Every server drive tray we ship, 100,000 a year, has to show its part number and a barcode. The printed field is 36 by 8 mm. It goes on the tray's top, a flat galvanised steel deck with a clear area of 95 by 60 mm, and is read at the bench with the tray out of the server. In use, warm air from a 9 W drive passes close by, and hands brush over it. It must stay on for the life of the tray and must not stand up more than 0.3 mm.

A printed field of 36 × 8 mm with a margin round it gives a label of 40 × 10.5 mm: 2 mm at the ends and 1.25 above and below. That is small against the clear area, so it can be placed by hand without a jig.

It is white self-adhesive polyester film, 0.1 mm thick. Polyester does not tear or soften in warm air as paper labels can, and the thickness is a third of what is allowed. Self-adhesive film also needs no holes or fixings in the deck.

A steel-rule die cuts it from the roll. The corners are rounded to 1 mm, because square corners are the first to lift when hands brush over them. How well the adhesive holds on galvanised steel has to be tested on decks as they come from the press, with their film of oil wiped off.

The part in CadQuery (millimetres):

```python
"""Label."""

import cadquery as cq

LABEL_SIZE = (40, 10.5)
LABEL_T = 0.1
LABEL_R = 1

label = (
    cq.Workplane("XY")
    .box(*LABEL_SIZE, LABEL_T, centered=(True, True, False))
    .edges("|Z")
    .fillet(LABEL_R)
)

result = label
```
